This part closes the front of a three-blade mower deck under its sloping edge, and carries a plastic curtain that holds back stones. Tall grass must still get in.

Coordinates: x rearward from the outer blades' axes, y from the middle, z up from the deck's top.
- The sloping front edge ends at z −22. It can follow any outline in plan.
- Side walls begin at −292/±560.
- The blades cut at z −105 and reach 214 mm from their axes. The middle one has its axis at x −175, the outer ones at 0/±396.
- Castor wheels ahead of the deck sweep 166 mm about upright axes at −488/±443.
- The curtain is 3 mm thick, hangs inside and ends at z −135.
- Thrown stones, knocks and constant wet.
- 250 a year.

The wall should be low, so that grass bends under it, yet stiff enough to hold the curtain. It is one strip of 3 mm S235, laser-cut, bent upright four times and welded to the sloping edge and the side walls.

It ends at z −58, so the wall is about 34 mm high. The curtain alone covers the last 77 mm and gives way to grass.

The castors decide the outline. The nose is straight for 180 mm at x −510. From there the wall runs back to −320/±385 and on to −292/±560. These faces stay 173 and 175 mm from the castor axes, outside the 166 mm sweep. The middle blade clears the steel by at least 113 mm, the outer ones by 97 mm.

Ten 6.6 mm holes at z −42, two in each face, hold the curtain flat to the steel. The bends have a 5 mm inside radius.

The model, in OpenSCAD:

```openscad
// Front skirt.

$fn = 96;

CLEAR_6 = 6.6;  // clearance hole
DECK_T = 3;
DECK_BEVEL = 28;
DECK_DROP = 22;
DECK_EDGE = [[-510, 90], [-320, 385], [-292, 560]];  // right half, front to rear
LIP_Z = -58;
FLAP_BEND = 8;  // outer radius of a bend
SCREW_Z = -42;
GAP = 0.1;
BUTT = 2.6;  // the ends stop short of the side skirts
BEND_STEPS = 12;

// The top edge leaves an open corner under the deck's bevel for a weld.
TOP_Z = -DECK_DROP - DECK_T * tan(atan(DECK_BEVEL / DECK_DROP) / 2) - GAP;

// A right half outline, closed by its mirror image.
function both(half) = concat(half, [for (k = [len(half) - 1 : -1 : 0]) [half[k][0], -half[k][1]]]);

FRONT_LINE = both([for (k = [2 : -1 : 0]) DECK_EDGE[k]]);
LAST = len(FRONT_LINE) - 1;

function dir(a) = [cos(a), sin(a)];

// Direction of the wall that starts at corner k; the metal lies to its left.
function heading(k) =
    let (d = FRONT_LINE[k + 1] - FRONT_LINE[k])
    atan2(d[1], d[0]);

// The arc at corner k, on the skin at a depth into the sheet.
function bend(k, depth) =
    let (
        a = heading(k - 1),
        b = heading(k),
        side = sign(b - a),  // 1 where the corner points outward
        radius = side > 0 ? FLAP_BEND : FLAP_BEND - DECK_T,
        centre = FRONT_LINE[k] + side * radius / cos((b - a) / 2) * dir((a + b) / 2 + 90)
    )
    [for (i = [0 : BEND_STEPS])
        centre - (side * radius - depth) * dir(a + (b - a) * i / BEND_STEPS + 90)];

// One skin of the sheet in plan, from end to end.
function skin(depth) = concat(
    [FRONT_LINE[0] + BUTT * dir(heading(0)) + depth * dir(heading(0) + 90)],
    [for (k = [1 : LAST - 1]) each bend(k, depth)],
    [FRONT_LINE[LAST] - BUTT * dir(heading(LAST - 1)) + depth * dir(heading(LAST - 1) + 90)]
);

module folded() {
    outside = skin(0);
    inside = skin(DECK_T);
    translate([0, 0, LIP_Z])
        linear_extrude(TOP_Z - LIP_Z)
            polygon(concat(outside, [for (k = [len(inside) - 1 : -1 : 0]) inside[k]]));
}

module front_flap_screws(d, reach) {
    for (k = [0 : LAST - 1], share = [0.25, 0.75]) {
        p = FRONT_LINE[k] + (FRONT_LINE[k + 1] - FRONT_LINE[k]) * share;
        translate([p[0], p[1], SCREW_Z])
            rotate([90, 0, heading(k)])
                cylinder(d = d, h = 2 * reach, center = true);
    }
}

module front_skirt() {
    difference() {
        folded();
        front_flap_screws(CLEAR_6, 4);
    }
}

front_skirt();
```
